- Job: protect a tiny vibration motor inside a knitted glove, and pass its shake to the skin.
- Motor, measured from the can's rear face: can 3.4 mm diameter, 8.7 long. Ahead of it a half-round weight of 1.4 mm radius spins from 9.2 to 12.4, and the shaft ends at 12.7.
- Behind the can, two wires and two strength fibres leave in a cord of 1.4 mm. Casting resin has to anchor them there.
- A braid 0.15 thick is laid over the outside and runs on past the front end.
- Room in the glove's rib, with the braid on: 5.2 mm across for a length of 15, then narrowing away over 5 mm at each end.
- Loads: pressed on the skin with 1 N, shaken with 0.25 N at 267 Hz.
- Sweat and cool hand washing.
- 600 a year.

The rib allows 5.2 mm with a braid on, so I make the casing 4.8 across. A 3.6 bore takes the 3.4 can and leaves a 0.6 wall. At 600 a year a mould isn't worth its cost, and resin printing holds this wall. It stands on its nose, so the bore prints round and drains.

A collar of 3.1 bore stops the can. The weight, 2.8 across, still passes through it on the way in. Beyond the collar the bore opens to 3.6 again, so the weight turns 0.4 clear, with 0.8 left ahead of the shaft's end. The nose is closed, because water or resin there would stall the rotor.

The rear runs 1.5 past the can as a cup for the casting resin, with a slight flare at its mouth. The front tapers from 4.8 to 2 over 2 mm, so the braid runs down onto it without a step. Overall length is 16.5.

CAD program (build123d, mm):

```python
"""Motor casing. A seat for the can, a collar that stops it, and a closed nose in which the weight turns 0.4 clear.
x runs along the motor toward the nose; the can's rear face, from which the brief measures, lies at x = -6."""

from build123d import *

CAN_LONG = 8.7
MOTOR_LONG = 12.7
CAN_REAR = -6
CASING_D, NOSE_D, CASING_REAR, CASING_TAPER, CASING_NOSE, CAN_BORE, COLLAR_BORE, COLLAR_LONG = 4.8, 2, -7.5, 7, 9, 3.6, 3.1, 0.25

collar, tip = CAN_REAR + CAN_LONG, CAN_REAR + MOTOR_LONG
with BuildPart() as part:
    with BuildSketch():
        Polygon((CASING_REAR, CAN_BORE / 2 + 0.1), (CASING_REAR + 0.3, CAN_BORE / 2), (collar, CAN_BORE / 2), (collar, COLLAR_BORE / 2), (collar + COLLAR_LONG, COLLAR_BORE / 2), (collar + COLLAR_LONG, CAN_BORE / 2),
                (tip, CAN_BORE / 2), (tip + 0.8, 0.6), (tip + 0.8, 0), (CASING_NOSE, 0), (CASING_NOSE, NOSE_D / 2), (CASING_TAPER, CASING_D / 2), (CASING_REAR, CASING_D / 2), align=None)
    revolve(axis=Axis.X)

result = part.part
```
